We need the box that sits under a ceiling track and lets a spotlight's stem turn; 100,000 a year, indoors, flame-retardant. From the centre of its underside, z up and x toward the latch, it takes a Ø10 spigot that rubs on faces at z = -3 and 5.5, a stop ring (bore 14, outside 17, 3.2 thick, on the floor at z = 2) whose 45° lug reaches radius 11.8 and swings 45° either side of the rear, and a lid plate 34.8 × 31.3 × 3 with its rear edge at x = -17.15 and its top at z = 23, held by 2.2 mm screws at (10, -11) and (-10, 11). A latch with a pad 10.5 wide and rails 13.6 across slides 4.5 at x = 16.8 over a spring of 3.1 bore at x = 14.6, three 1.5 mm wires need strain relief against two lid fins at (-12.8, -12.5) and (-6.2, -12.5) that end at z = 16.2, and the stem brings 100 N of pull and 2.5 N·m at the lug.

Bearing, guides, stops and screw pillars all stand on one floor, so I mould the box in one piece from flame-retardant polycarbonate. It is 38 × 34 × 23, with 1.8 walls, a 2 mm floor and 0.6° of draft.

The bearing runs from z = -3 to 5.5. Its bore is 10.2 at the waist and opens both ways, because two mould pins meet there. Two 30° blocks, 3 high, stop the lug. At a radius of 10.3, 2.5 N·m makes 243 N on a 3 × 3 face, or 27 MPa, under half of the plastic's yield.

Pillars of 4.8 with 1.8 pilots take the screws and are tied to the walls by ribs. Lipped guides hold the latch's rails, and a 2.7 peg keeps the spring upright. The wires cross a notched rib whose notch floor is at 17, above the ends of the lid's fins, so they have to weave.

CAD program (CadQuery, mm):

```python
"""Adapter body."""

import cadquery as cq
from math import copysign, radians, sqrt, tan

BODY_L, BODY_W, BODY_H, BODY_CORNER, BODY_ROUND, BODY_EDGE = 38, 34, 23, 4, 1, 0.6
BOSS_D, BOSS_H, BOSS_EDGE, COLLAR_D, COLLAR_H = 19, 2.5, 1, 14.5, 0.5
POINTER_W, POINTER_H, POINTER_END = 1.5, 0.8, 15
DRAFT, PLAY, FIT = 0.6, 0.25, 0.15
WALL, FLOOR, RIM, RIB, GUIDE_LIP = 1.8, 2, 1.2, 1.6, 2
BEARING_D, BEARING_BORE, BEARING_WAIST, BEARING_TOP = 13.6, 10.2, 1, 5.5  # the stem's bearing
SCREW_X, SCREW_Y, PILLAR_D, PILOT_D, PILOT_DEPTH = 10, 11, 4.8, 1.8, 17
GUIDE_TOP, PEG_X, PEG_D, PEG_H = 15, 14.6, 2.7, 11
RELIEF_X = -9.5
RELIEF_Y = -12.5
RELIEF_W = 4.8
RELIEF_TOP = 17
LID_T = 3
CUP_FLOOR = 0.5
LID_Z = BODY_H - LID_T
PILLAR_TOP = LID_Z - CUP_FLOOR
SCREW_PLACES = [(SCREW_X, -SCREW_Y), (-SCREW_X, SCREW_Y)]
PAD_W = 10.5
RAIL_X = 16.8
RAIL_T = 1.5
TIP_W = 13.6
LUG_ANGLE = 45
RING_LIMIT = 45
BLOCK_ANGLE = 30
LUG_IN = 8.8
LUG_OUT = 11.8
BLOCK_H = 3


def level(z):
    return cq.Workplane("XY", origin=(0, 0, z))


def plan(inset=0):
    """The adapter's outline at its top."""
    return (
        cq.Sketch()
        .rect(BODY_L - 2 * inset, BODY_W - 2 * inset)
        .vertices()
        .chamfer(BODY_CORNER - inset * (2 - sqrt(2)))
        .reset()
        .vertices()
        .fillet(BODY_ROUND)
        .reset()
    )


def sector(angle):
    """A piece of the ring that the pan stop's lug runs on, even about +x."""
    return (
        cq.Workplane("XZ")
        .moveTo(LUG_IN, FLOOR)
        .lineTo(LUG_OUT, FLOOR)
        .lineTo(LUG_OUT, FLOOR + BLOCK_H)
        .lineTo(LUG_IN, FLOOR + BLOCK_H)
        .close()
        .revolve(angle, (0, 0), (0, 1))
        .rotate((0, 0, 0), (0, 0, 1), -angle / 2)
    )


def body_outside():
    body = level(BODY_H).placeSketch(plan()).extrude(-BODY_H, taper=DRAFT)
    body = body.faces("<Z").edges().fillet(BODY_EDGE)
    body = body.union(level(0).circle(BOSS_D / 2).extrude(-BOSS_H, taper=3))
    body = body.faces("<Z").edges().fillet(BOSS_EDGE)
    body = body.union(level(-BOSS_H).circle(COLLAR_D / 2).extrude(-COLLAR_H, taper=10))
    # Pointer from the boss to the latch
    pointer = (
        level(0)
        .rect(POINTER_END, POINTER_W, centered=(False, True))
        .extrude(-POINTER_H, taper=10)
    )
    return body.union(pointer)


body = body_outside()

# Room inside, with a ledge for the lid
for inset, bottom in ((RIM, LID_Z), (WALL, FLOOR)):
    body = body.cut(level(BODY_H).placeSketch(plan(inset)).extrude(bottom - BODY_H, taper=DRAFT))

# Screw pillars tied to the walls
body = body.union(
    level(FLOOR)
    .pushPoints(SCREW_PLACES)
    .circle(PILLAR_D / 2)
    .extrude(PILLAR_TOP - FLOOR, taper=DRAFT)
)
body = body.union(
    level(FLOOR)
    .pushPoints([(x, copysign(BODY_W / 2 - RIM - PILLAR_D / 2, y)) for x, y in SCREW_PLACES])
    .rect(RIB, PILLAR_D)
    .extrude(PILLAR_TOP - FLOOR - 1, taper=DRAFT)
)
body = body.cut(
    level(PILLAR_TOP)
    .pushPoints(SCREW_PLACES)
    .circle(PILOT_D / 2)
    .extrude(-PILOT_DEPTH, taper=DRAFT)
)

# Notched rib of the strain relief
relief = cq.Sketch().rect(RIB, RELIEF_W + 2 * RIB).vertices().fillet(0.4).reset()
body = body.union(
    cq.Workplane("XY", origin=(RELIEF_X, RELIEF_Y, FLOOR))
    .placeSketch(relief)
    .extrude(LID_Z - PLAY - FLOOR, taper=DRAFT)
)
body = body.cut(
    cq.Workplane("XY", origin=(RELIEF_X, RELIEF_Y, RELIEF_TOP))
    .box(2 * RIB, RELIEF_W, LID_Z - RELIEF_TOP, centered=(True, True, False))
)

# Guides behind the latch's rails
back, side, front = RAIL_X - RAIL_T - PLAY, TIP_W / 2 + PLAY, BODY_L / 2 - RIM
guide = (
    level(FLOOR)
    .polyline([
        (back, side - GUIDE_LIP),
        (back, side),
        (front, side),
        (front, side + RIB),
        (back - RIB, side + RIB),
        (back - RIB, side - GUIDE_LIP),
    ])
    .close()
    .extrude(GUIDE_TOP - FLOOR, taper=DRAFT)
)
body = body.union(guide).union(guide.mirror("XZ"))

# Spring peg, and the two blocks that stop the pan
body = body.union(level(FLOOR).center(PEG_X, 0).circle(PEG_D / 2).extrude(PEG_H, taper=1))
for side in (1, -1):
    turn = 180 + side * (RING_LIMIT + (LUG_ANGLE + BLOCK_ANGLE) / 2)
    body = body.union(sector(BLOCK_ANGLE).rotate((0, 0, 0), (0, 0, 1), turn))

# Slot for the latch
lean = (BODY_H + 1) * tan(radians(DRAFT))
body = body.cut(
    level(BODY_H)
    .center(RAIL_X - FIT - lean, 0)
    .rect(BODY_L / 2, PAD_W + 2 * (FIT + lean), centered=(False, True))
    .extrude(-BODY_H - 1, taper=DRAFT)
)

# Bearing for the stem
body = body.union(level(FLOOR).circle(BEARING_D / 2).extrude(BEARING_TOP - FLOOR, taper=DRAFT))
for reach in (BEARING_TOP - BEARING_WAIST, -BEARING_WAIST - BOSS_H - COLLAR_H):
    body = body.cut(level(BEARING_WAIST).circle(BEARING_BORE / 2).extrude(reach, taper=-DRAFT))

result = body
```
